- Holds two lock plates apart and backs the small spring that pushes a pawl into its wheel. It also stops the pawl when a thumb lifts it too far.
- Datum: the common axis of the two plates' 4.5 mm screw holes.
- The plates' inner faces are 15 mm apart. Their edge runs 7 above the axis.
- A raised pad on one plate has a flat face 5.1 forward of the axis.
- The compression spring is 5 mm across and 14 long when free. It stands straight below the axis, in a pawl pocket whose floor is 11 below.
- The pawl's upper face lies 9 below the axis and must be free to rise 2.5 there.
- Spring force: under 1 N.
- Greased, inside a cover. 1,200 a year.

A round spacer could turn on its screws and carry the spring out of line. A square one can't: 10 mm bar leaves 0.1 mm to the pad beside it, which keeps it straight.

Its lower face then lies 5 below the axis, 4 above the resting pawl. That gives the 2.5 mm of working lift with some to spare, and the same face is the stop.

A pocket 5.5 wide and 2 deep keeps the 5 mm spring in place, which works at 8 mm between the two pocket floors. The pocket ends 1 mm short of the central thread.

The piece is sawn from 6061 square bar, faced to 15 mm and tapped M4 right through for a screw from each plate. The spring's load is trifling, so aluminium is ample, and tumbling takes off the burrs.

CAD program (OpenSCAD, mm):

```openscad
// Spring seat. A square spacer with a pocket for the pawl spring.

$fn = 96;

seat_size = 10;
spring_pocket = 5.5;
spring_pocket_depth = 2;
plate_gap = 15;
eps = 0.01;

difference() {
    cube([seat_size, seat_size, plate_gap], center = true);
    cylinder(r = 2, h = plate_gap + 2 * eps, center = true);
    translate([0, -seat_size / 2 + spring_pocket_depth, 0])
        rotate([90, 0, 0])
            cylinder(d = spring_pocket, h = spring_pocket_depth + eps);
}
```
